We need the moving contact of a breaker pole: 63 A continuously, in a shut cabinet. Measure from the mechanism's pivot, a 2 mm pin that crosses the arm's plane; the fixed contact lies to the left.

- The arm hangs on a 2.5 mm peg, 9.5 above the pivot. The peg's carrier swings it open.
- Closed, it meets the fixed contact's flat face 4 left of the pivot and 20.5 below it, with 4 N or more and about 2 mm of overtravel.
- A coil spring, 4.2 outside and 3.0 inside, pushes it left with 18 N, 7.6 below the peg.
- A 7.5 mm2 braid brings the current to its right edge, just below the pivot.
- A trip bar crosses the plane from 4.2 to 8.2 below the pivot, its right face 3.2 left of it. It moves 1 mm right and 0.9 mm down before the arm starts to open.
- Neighbours leave 2.2 mm across the pins.

Yearly need: 36,000.

A flat lever does all of this, so it is blanked from 2 mm copper, which fits the 2.2 mm between its neighbours, and silver plated for the contact.

The peg is the fulcrum. The spring acts 7.6 mm below it and the contact 30 mm below: 18 x 7.6 / 30 = 4.6 N, above the 4 N asked. The pivot passes through a 3 mm hole set 0.2 mm to the right, which leaves the closed arm 0.7 mm of travel there. At the contact that becomes 0.7 x 30 / 9.5 = 2.2 mm.

Below the pivot the left edge steps back to the pivot's line, so about 2 mm stays free beside the trip bar even after its stroke. The right edge moves out to 5.4 mm to keep copper there. The narrowest place on the current's way, above the nose, is about 4.8 mm wide: 63 / (4.8 x 2) = 6.6 A/mm2, so its heating is to be tested.

The nose has a 3 mm radius and can roll on the flat contact. A nib 2 mm wide centres the spring.

The model, in build123d:

```python
"""Contact arm. Hangs on the cradle's peg; the pivot passes through it with play."""

from math import acos, asin, atan2, degrees
from build123d import *

TOGGLE_AT = (-10.5, 57)
TOGGLE_OFF = 38.5
PIVOT = (2, 39)
PIVOT_PIN = (2, 14)
TOGGLE_SWING = 82
TOGGLE_CRANK = (6.5, 8.5)
KNEE = (9.5, 7.2)
TOOTH_SLACK = 4.5
PIN_PLAY = 0.15
POLE_BLADE, BLADE_PEG, BLADE_SLOT, BLADE_NOSE = (6.4, 2), (2.5, 9.5), 3, (-1, -20.5, 3)
BLADE_LIFT = 0.7  # of the closed arm off the pivot: 2.2 of overtravel at the contact, of which the play of seven eyes takes 1.1
BLADE_CRANK = (5.4, -4.5, -13.5)  # width, top and bottom of the contact arm where it goes round the trip bar
MAIN_SEAT = (3.2, 3)
MAIN_SPRING = (4.2, 0.6, 11.8, 16.3, 9)
CUT = Mode.SUBTRACT


def rounded(corners, r=0):
    """A polygon whose corners have this radius, or their own third number."""
    with BuildSketch() as outline:
        Polygon(*[corner[:2] for corner in corners], align=None)
        for x, y, *own in corners:
            if radius := (own or [r])[0]:
                fillet(outline.vertices().sort_by_distance((x, y))[0], radius)
    return outline.face()


def polar(r, angle):
    return Vector(r, 0).rotate(Axis.Z, angle)


def bearing(way):
    return degrees(atan2(way.Y, way.X))


def meet(a, from_a, b, from_b):
    """The point at these distances from a and b, to the left of the way from a to b."""
    way = Vector(b) - Vector(a)
    return Vector(a) + polar(from_a, bearing(way) + degrees(acos((way.length ** 2 + from_a ** 2 - from_b ** 2) / (2 * way.length * from_a))))


CRANK_OFF, CRANK_ON = (Vector(TOGGLE_AT) + polar(TOGGLE_CRANK[0], TOGGLE_CRANK[1] + TOGGLE_OFF - turn) for turn in (0, TOGGLE_SWING))
KNEE_ON = Vector(PIVOT) + KNEE
LINK_L = (KNEE_ON - CRANK_ON).length
KNEE_OFF = meet(CRANK_OFF, LINK_L, PIVOT, Vector(KNEE).length)
CLOSER_SWING = bearing(KNEE_OFF - PIVOT) - bearing(Vector(KNEE))
CRADLE_SWING = CLOSER_SWING - TOOTH_SLACK
WIPE = degrees(asin(BLADE_LIFT / BLADE_PEG[1]))  # the contact arm's swing on its peg
CRADLE = Pos(PIVOT) * Rot(0, 0, CRADLE_SWING)
ARM_PEG = CRADLE * Pos(0, BLADE_PEG[1])
CONTACT_ARM = ARM_PEG * Rot(0, 0, -WIPE) * Pos(0, -BLADE_PEG[1])

(wide, thick), (peg, up), (*nose, nose_r), (shank, top, bottom) = POLE_BLADE, BLADE_PEG, BLADE_NOSE, BLADE_CRANK
with BuildPart() as arm:
    with BuildSketch():
        add(rounded([(-wide / 2, up, 0), (-wide / 2, top + 3), (0, top), (0, bottom), (-wide / 2, nose[1], 0),
                     (nose[0] + nose_r - 0.5, nose[1] - 1, 0), (shank, bottom), (shank, top + 2), (wide / 2, 1), (wide / 2, up, 0)], thick))
        with Locations(tuple(nose)):
            Circle(nose_r)
        with Locations(CONTACT_ARM.inverse() * Pos(PIVOT) * Pos(MAIN_SEAT)):  # seat and nib of the main spring
            Rectangle(wide / 2, MAIN_SPRING[0] + 0.4, align=(Align.MAX, Align.CENTER))
            RectangleRounded(3, thick, 0.8)
        with Locations((0, up)):
            Circle(wide / 2)
            Circle((peg + PIN_PLAY) / 2, mode=CUT)
        with Locations((BLADE_LIFT - (BLADE_SLOT - PIVOT_PIN[0]) / 2, 0)):
            Circle(BLADE_SLOT / 2, mode=CUT)
    extrude(amount=thick / 2, both=True)

result = arm.part
```
